Please design the lid of our robot's hull; everything on top stands on it. Datum: hull centre, level with the side walls' top edges; x forward, y left.

- Side walls: outer faces y ±101; tops slope down 45° from x ±120. Foam on them squeezes to 2 mm.
- End walls: outer faces x ±143.75, turning under 68 below datum. M3 nuts at y ±30 and ±90, 51 below.
- Cage feet, 6.35 mm: (27, ±89), (−113, 0).
- Pan housing, 30 mm: (57, 0); M3 at (57, 20), (39.7, −10), (74.3, −10).
- Servo posts, M3: (25, 18), (89, 18), (57, −58).
- Flush hatch 56 × 82, R6: centre (−17, 38); frame M3 at x −49 and 15, y −8 and 84.
- Aerial, 6.35 mm: (−60, −88); M3 at (−30, −88), (−90, −88), (−60, −58).
- Grommet for a 10 mm hole: (−104, 14).

The cage brings 190 N, up or down. Splashes. 60 a year.

One sheet can close the top and both ends, which leaves no seam across the top. It is 3 mm 5052, laser cut with four 45° bends of 4 mm inside radius, then powder coated.

Take the worst case: 190 N in the middle of a 288 mm span, with only 118 mm of width left beside the hatch. That gives 13.7 N m over 177 mm³, or 77 MPa, well below the sheet's yield.

The skirts clear the end walls by 0.25 mm each, room for the coat. With more play the screws would pull the skirts in and arch the deck off its foam. The skirts end where the hull turns under. Their holes are 4 mm for M3, to take up the scatter of bent and welded pieces.

The hatch opening leaves 0.8 mm all round. Cage holes are 6.8 mm and the pan housing's is 30.4 mm. The rear cage hole's edge lies only 2.7 mm from a bend, which would pull it oval, so it is laser cut at 3 mm and drilled to 6.8 mm after bending. The aerial's hole is 6.5 mm, just 0.075 mm a side, and is plugged while the deck is coated.

The model, in build123d:

```python
"""Deck. The origin is on its top face, 5 mm above the brief's datum.

CLEARANCE, DECK_Z and SKIRT_SCREW_Z count from the floor.
"""

from math import cos, radians, sin
from build123d import *

HULL_T, HULL_R = 3, 4  # hull sheet and its inside bend radius
M3_CLEAR = 3.4
M3_WIDE = 4
GROMMET_HOLE = 10
HULL_L, HULL_W = 294, 202
CLEARANCE, DECK_Z, SLOPE = 32, 130, 25
NOSE_X, WALL_Y = HULL_L / 2, HULL_W / 2
DECK_X = NOSE_X - SLOPE
SKIRT_SCREW_Z, SKIRT_SCREW_PITCH = 74, 60
SKIRT_SCREWS = [(k - 1.5) * SKIRT_SCREW_PITCH for k in range(4)]
HATCH_AT, HATCH_L, HATCH_W, HATCH_R, HATCH_GAP = (-17, 38), 56, 82, 6, 0.8
FRAME_SCREW_PITCH = (64, 92)
ROD_HOLE = 6.8
HOOP_X = 27
HOOP_Y = 89
SPINE_X = -113
CAGE_FEET = [(HOOP_X, -HOOP_Y), (HOOP_X, HOOP_Y), (SPINE_X, 0)]
MOUNT = (10, 30, 22)
RECEIVER = (8, 38, 25)
RECEIVER_X = (MOUNT[0] + RECEIVER[0]) / 2
DECK_GROMMET = (SPINE_X + RECEIVER_X, 14)
AERIAL_AT = (-60, -88)
AERIAL_SCREW_R = 30
AERIAL_SCREWS = [(AERIAL_SCREW_R, 0), (0, AERIAL_SCREW_R), (-AERIAL_SCREW_R, 0)]
SMA_HOLE = 6.5
PAN_X = 57
HOUSING_PCD = 40
HOUSING_HOLE = 30.4
POSTS = [(32, 18), (-32, 18), (0, -58)]  # about the pan axis


def polar(radius, angle):
    return radius * cos(radians(angle)), radius * sin(radians(angle))


def ring_of(pcd, count, start):
    return [polar(pcd / 2, start + 360 * k / count) for k in range(count)]


def grid(pitch_x, pitch_y, centre=(0, 0)):
    return [(centre[0] + a * pitch_x / 2, centre[1] + b * pitch_y / 2) for a in (-1, 1) for b in (-1, 1)]


def shifted(points, by):
    return [(x + by[0], y + by[1]) for x, y in points]


def mirrored(half):
    """A path that is symmetric about the upright axis, from its first half."""
    return [*half, *[(-u, v) for u, v in reversed(half)]]


def parallel(corners, distance):
    """The corners of a path that runs this far to the left of the given one."""
    ways = [(Vector(b) - Vector(a)).normalized() for a, b in zip(corners, corners[1:])]
    lefts = [Vector(-way.Y, way.X) for way in ways]
    mitres = [(a + b) / (1 + a.dot(b)) for a, b in zip([lefts[0], *lefts], [*lefts, lefts[-1]])]
    return [(u + distance * m.X, v + distance * m.Y) for (u, v), m in zip(corners, mitres)]


def bent_strip(corners, thickness, radius):
    """Section of bent sheet: one face runs through the corners and the metal lies to its left."""
    far = parallel(corners, thickness)
    with BuildSketch() as section:
        Polygon(*corners, *reversed(far), align=None)
        for before, corner, after, other in zip(corners, corners[1:], corners[2:], far[1:]):
            turns_left = (Vector(corner) - Vector(before)).cross(Vector(after) - Vector(corner)).Z > 0
            outside, inside = (corner, other) if turns_left else (other, corner)
            fillet(section.vertices().sort_by_distance(outside)[0], radius + thickness)
            fillet(section.vertices().sort_by_distance(inside)[0], radius)
    return section.sketch


HOUSING_HOLES = ring_of(HOUSING_PCD, 3, 90)
FRAME_SCREWS = grid(*FRAME_SCREW_PITCH)
DECK_PATH = mirrored([(NOSE_X, CLEARANCE + SLOPE), (NOSE_X, DECK_Z - SLOPE), (DECK_X, DECK_Z)])

screws = shifted(FRAME_SCREWS, HATCH_AT) + shifted(AERIAL_SCREWS, AERIAL_AT) + shifted(HOUSING_HOLES + POSTS, (PAN_X, 0))
holes = [(screws, M3_CLEAR), (CAGE_FEET, ROD_HOLE), ([AERIAL_AT], SMA_HOLE), ([DECK_GROMMET], GROMMET_HOLE),
         ([(PAN_X, 0)], HOUSING_HOLE)]
with BuildPart() as deck:
    with BuildSketch(Plane.XZ):
        add(bent_strip(shifted(DECK_PATH, (0, -DECK_Z)), HULL_T, HULL_R))
    extrude(amount=WALL_Y, both=True)
    with BuildSketch():
        with Locations(HATCH_AT):
            RectangleRounded(HATCH_L + 2 * HATCH_GAP, HATCH_W + 2 * HATCH_GAP, HATCH_R + HATCH_GAP)
        for places, diameter in holes:
            with Locations(*places):
                Circle(diameter / 2)
    extrude(amount=-HULL_T, mode=Mode.SUBTRACT)
    with BuildSketch(Plane.YZ):
        with Locations(*[(y, SKIRT_SCREW_Z - DECK_Z) for y in SKIRT_SCREWS]):
            Circle(M3_WIDE / 2)
    extrude(amount=NOSE_X, both=True, mode=Mode.SUBTRACT)

result = deck.part
```
